- Needed: 4,000 a year, for hand pliers that punch dental rubber sheet. This lever holds the punch, and its middle turns in a slot through the other lever.
- Datum: pivot at 0,0; handle toward +x; jaw toward −x, its mouth face at y = −7, mouth toward +y.
- Slot: 3.55 mm wide, its corners rounded to 0.5 mm. With parallel jaws its end wall fills x > 12, y < −1, and its cheeks end on planes 14.1 mm either side of the pivot, normals 28° above +x. The cheeks are spread hot to let this lever's 8 mm jaw through, then closed on its tongue; only after that is the pair drilled and hardened.
- Motion: opening turns the other lever 16.5° clockwise, where that end wall must stop it. Closing goes 0.6° past parallel.
- Hinge pin: 3.45 mm.
- Punch: M3.5 × 0.35, along y at x = −46.25. Its head is 5 mm wide and 1.6 mm high, a 90° cone below, with the cone's foot at y = −11.05; it must lie flush.
- Loads: 300 N at x = 90, 584 N at the punch.
- Washing; steam at 134 °C.

Everything here hangs on the tongue, which must be thin enough for the slot and still carry the hand's force. I forge the lever in 420 stainless and mill the joint. It is drilled, and hardened to 45 HRC, together with the other lever once the cheeks are closed on it, as their heat would soften a hard tongue.

- **Tongue:** 3.5 mm thick, for 0.05 mm of play. Behind the heel it is about 8.3 mm deep: 300 × 78 / 40 mm³ = 585 MPa. The handle's root sees 656 MPa. Both are about half the yield.
- **Shoulders:** straight planes 14.5 mm from the pivot, which an end mill can follow. They clear the cheeks by 0.4 mm, so the punch seats before they meet.
- **Heel:** cut back to lie flat on the slot's end wall at 16.5°. Its edges are chamfered by 0.5 mm to clear the slot's round corners.
- **Pivot:** a 3.5 mm bore gives the pin 0.05 mm of play.
- **Punch seat:** a 90° cone under a 5.2 mm counterbore centres the head and lets it lie flush with the jaw's back.

The model, in FreeCAD:

```python
"""Punch lever. The inner lever; it lies turned over in the product."""

import FreeCAD as App
import Part
from FreeCAD import Vector
from math import cos, pi, radians, sin, sqrt, tan

OPEN = 16.5  # from parallel jaws to the open stop
THICK = 8
EDGE_R, CORNER_R, INSIDE_R, THROAT_R = 1, 1.5, 2, 3.5
BLOCK_X, BLOCK_Y, BLOCK_FLARE = 18, 7.5, 0.5  # the joint block's end, its half width, its widening toward the handle
CHEEK_X, SHOULDER_ANGLE = 12, 28
NOSE_X, NOSE_Y = -19, 0.8
NOTCH_X = CHEEK_X + (BLOCK_Y + NOSE_Y) * tan(radians(SHOULDER_ANGLE))
THROAT_X, JAW_Y = -21, -7  # the jaw's inner face
TIP_X, TIP_Y, CROWN_R = -51, -12.5, 5  # the jaw's end is crowned across its thickness
KNEE_X, KNEE_Y, WAIST_X = -19, -13.5, -12.5
ROOT_X, ROOT_Y = 21, 1.7  # where the handle's inner face leaves the block
NOTCH = [(BLOCK_X, BLOCK_Y + BLOCK_FLARE, CORNER_R), (-CHEEK_X, BLOCK_Y, 0), (-NOTCH_X, -NOSE_Y, INSIDE_R)]
JAW = [(NOSE_X, -NOSE_Y, 0), (THROAT_X, JAW_Y, THROAT_R), (TIP_X, JAW_Y, CORNER_R), (TIP_X, TIP_Y, CORNER_R),
       (KNEE_X, KNEE_Y, CORNER_R), (WAIST_X, -BLOCK_Y, THROAT_R)]
REAR = [(CHEEK_X, -BLOCK_Y, 0), (NOTCH_X, NOSE_Y, INSIDE_R), (ROOT_X, ROOT_Y, CORNER_R)]
HEAD = NOTCH + JAW + REAR
HANDLE_SPINE = [(17.5, 4.4), (45, 13), (70, 20.5), (90, 22.5), (106, 20), (119, 14)]
HANDLE_ROOT, HANDLE_WIDEST = Vector(6.6, 7.8, 0), Vector(5.6, 12.5, 0)  # depth and width
HANDLE_GRIP, HANDLE_END = 0.85, 0.85  # shares of its length: where it is widest, where it begins to round off
HANDLE_SECTION = [(-0.47, 0.27), (-0.42, 0.44), (-0.25, 0.5), (0.12, 0.45), (0.4, 0.27)]  # one side of the D, in shares of depth and width
TONGUE = 3.5
SLOT_R = 0.5
SHOULDER_GAP = 0.4  # so that the cone seats before the shoulders meet
SHOULDER = CHEEK_X * cos(radians(SHOULDER_ANGLE)) + BLOCK_Y * sin(radians(SHOULDER_ANGLE)) + SHOULDER_GAP
STOP_Y = 1  # the slot's rear wall, which is the open stop, reaches in to y = -STOP_Y with parallel jaws
HEEL_X, HEEL_Y = 10.5, -0.4  # room for that wall in the tongue
HEEL_FACE = [Vector(CHEEK_X * cos(radians(OPEN)) - y * sin(radians(OPEN)),
                    -CHEEK_X * sin(radians(OPEN)) - y * cos(radians(OPEN)), 0)
             for y in (BLOCK_Y, STOP_Y)]  # lies on that wall when open
HEEL = [*((p.x, p.y, 0) for p in HEEL_FACE), (HEEL_X, HEEL_Y, INSIDE_R), (BLOCK_X, HEEL_Y, 0)]
PIN_D = 3.5
WHEEL_X = -39
DIE_R = 7.25
PUNCH_X = WHEEL_X - DIE_R
PUNCH_M = 3.5
PUNCH_HEAD_D, PUNCH_TOP_Y = 5, -12.65  # flush with the jaw's back
PUNCH_RIM = 0.85  # it takes the slot; below it the head is a 90 degree cone, which centres the punch and holds it tight
PUNCH_HEAD_H = PUNCH_RIM + (PUNCH_HEAD_D - PUNCH_M) / 2
PUNCH_SEAT_Y = PUNCH_TOP_Y + PUNCH_HEAD_H
PUNCH_BORE = 5.2  # the jaw's counterbore for that head
PUNCH_SINK = (PUNCH_BORE - PUNCH_M) / 2


def outline(corners):
    """A polygon with a radius of its own at each corner."""
    points = [Vector(x, y, 0) for x, y, _ in corners]
    bends = []
    for i, (_, _, radius) in enumerate(corners):
        corner = points[i]
        back = (points[i - 1] - corner).normalize()
        ahead = (points[(i + 1) % len(points)] - corner).normalize()
        inward = (back + ahead).normalize()
        half = back.getAngle(ahead) / 2
        bends.append((
            corner + back * (radius / tan(half)),
            corner + inward * (radius / sin(half) - radius),
            corner + ahead * (radius / tan(half)),
        ))
    edges = []
    for i, (start, middle, end) in enumerate(bends):
        edges.append(Part.LineSegment(bends[i - 1][2], start).toShape())
        if corners[i][2]:
            edges.append(Part.Arc(start, middle, end).toShape())
    return Part.Face(Part.Wire(edges))


def section_poles():
    """Poles of the cubic spline through the whole D, in shares of depth and width, with a knot at each point."""
    shape = [(-0.5, 0), *HANDLE_SECTION, (0.5, 0), *((u, -v) for u, v in reversed(HANDLE_SECTION)), (-0.5, 0)]
    points = [Vector(u, v, 0) for u, v in shape]
    inner = range(1, len(points) - 1)
    slopes = [Vector(0, points[1].y, 0)] * len(points)
    for _ in range(40):  # the inner slopes settle where the curvature is continuous
        for i in inner:
            slopes[i] = ((points[i + 1] - points[i - 1]) * 3 - slopes[i - 1] - slopes[i + 1]) * 0.25
    before = [p - s * (1 / 3) for p, s in zip(points, slopes)]
    after = [p + s * (1 / 3) for p, s in zip(points, slopes)]
    return [points[0], after[0], *(after[i] * 2 - before[i + 1] for i in inner), before[-1], points[-1]]


def handle(stations=24):
    """A bowed D section, flat inside but for its draft and domed under the hand, that widens toward its rounded end."""
    curve = Part.BSplineCurve()
    curve.interpolate([Vector(x, y, 0) for x, y in HANDLE_SPINE])
    spine = curve.toShape()
    shape = section_poles()
    knots = [float(i) for i in range(len(shape) - 2)]
    mults = [4] + [1] * (len(knots) - 2) + [4]
    sections = []
    for k in range(stations):
        t = sin(pi / 2 * k / (stations - 0.5))
        end = sqrt(1 - (max(t - HANDLE_END, 0) / (1 - HANDLE_END)) ** 2)
        size = HANDLE_ROOT + (HANDLE_WIDEST - HANDLE_ROOT) * (sin(pi / 2 * t / HANDLE_GRIP) ** 2)
        parameter = spine.getParameterByLength(t * spine.Length)
        origin = spine.valueAt(parameter)
        along = spine.tangentAt(parameter)
        across = Vector(-along.y, along.x, 0)
        poles = [origin + across * (p.x * size.x * end) + Vector(0, 0, p.y * size.y * end) for p in shape]
        section = Part.BSplineCurve()
        section.buildFromPolesMultsKnots(poles, mults, knots, False, 3)
        sections.append(Part.Wire([section.toShape()]))
    return Part.makeLoft(sections, True, False, False, 8)


def lever():
    """What the two levers have in common. All edges are rounded but those of the notch behind the throat."""

    def in_notch(edge):
        center = edge.CenterOfMass
        return NOSE_X < center.x < -CHEEK_X and -2 * NOSE_Y < center.y < BLOCK_Y

    head = outline(HEAD).translated(Vector(0, 0, -THICK / 2))
    head = head.extrude(Vector(0, 0, THICK))  # the forging's draft is milled off the head
    rims = [edge for edge in head.Edges if abs(edge.CenterOfMass.z) > THICK / 4]
    head = head.makeFillet(EDGE_R, [edge for edge in rims if not in_notch(edge)])

    crown_x = TIP_X + CROWN_R
    arc = Part.Arc(Vector(crown_x, 0, CROWN_R), Vector(TIP_X, 0, 0), Vector(crown_x, 0, -CROWN_R))
    around = Part.makePolygon([
        Vector(crown_x, 0, -CROWN_R),
        Vector(crown_x, 0, -2 * CROWN_R),
        Vector(crown_x - 4 * CROWN_R, 0, -2 * CROWN_R),
        Vector(crown_x - 4 * CROWN_R, 0, 2 * CROWN_R),
        Vector(crown_x, 0, 2 * CROWN_R),
        Vector(crown_x, 0, CROWN_R),
    ])
    crown = Part.Face(Part.Wire([arc.toShape(), *around.Edges])).extrude(Vector(0, KNEE_Y, 0))
    return head.cut(crown).fuse(handle()).removeSplitter()


# the flats that leave the tongue
flats = [
    Part.makeBox(2 * SHOULDER, 4 * BLOCK_Y, THICK, Vector(-SHOULDER, -2 * BLOCK_Y, z))
    .rotated(Vector(0, 0, 0), Vector(0, 0, 1), SHOULDER_ANGLE)
    for z in (TONGUE / 2, -TONGUE / 2 - THICK)
]

heel_room = outline([*HEEL, (BLOCK_X, HEEL_FACE[0].y, 0)]).translated(Vector(0, 0, -THICK))
heel_room = heel_room.extrude(Vector(0, 0, 2 * THICK))
heel = HEEL_FACE[1] + (HEEL_FACE[0] - HEEL_FACE[1]) * 0.25

punch_profile = Part.makePolygon([
    Vector(PUNCH_X + x, y, 0)
    for x, y in [
        (0, PUNCH_SEAT_Y - PUNCH_SINK - THICK),
        (PUNCH_BORE / 2, PUNCH_SEAT_Y - PUNCH_SINK - THICK),
        (PUNCH_BORE / 2, PUNCH_SEAT_Y - PUNCH_SINK),
        (PUNCH_M / 2, PUNCH_SEAT_Y),
        (PUNCH_M / 2, PUNCH_SEAT_Y + THICK),
        (0, PUNCH_SEAT_Y + THICK),
        (0, PUNCH_SEAT_Y - PUNCH_SINK - THICK),
    ]
])
punch_hole = Part.Face(punch_profile).revolve(Vector(PUNCH_X, 0, 0), Vector(0, 1, 0), 360)

result = lever().cut(flats[0]).cut(flats[1]).cut(heel_room)
heel_face = min(result.Faces, key=lambda face: face.CenterOfMass.distanceToPoint(heel))
heel_edges = [edge for edge in heel_face.Edges if abs(edge.Vertexes[0].Z - edge.Vertexes[-1].Z) < 1e-6]
result = result.makeChamfer(SLOT_R, heel_edges)
result = result.cut(Part.makeCylinder(PIN_D / 2, 2 * THICK, Vector(0, 0, -THICK)))
result = result.cut(punch_hole)
Part.show(result)
```
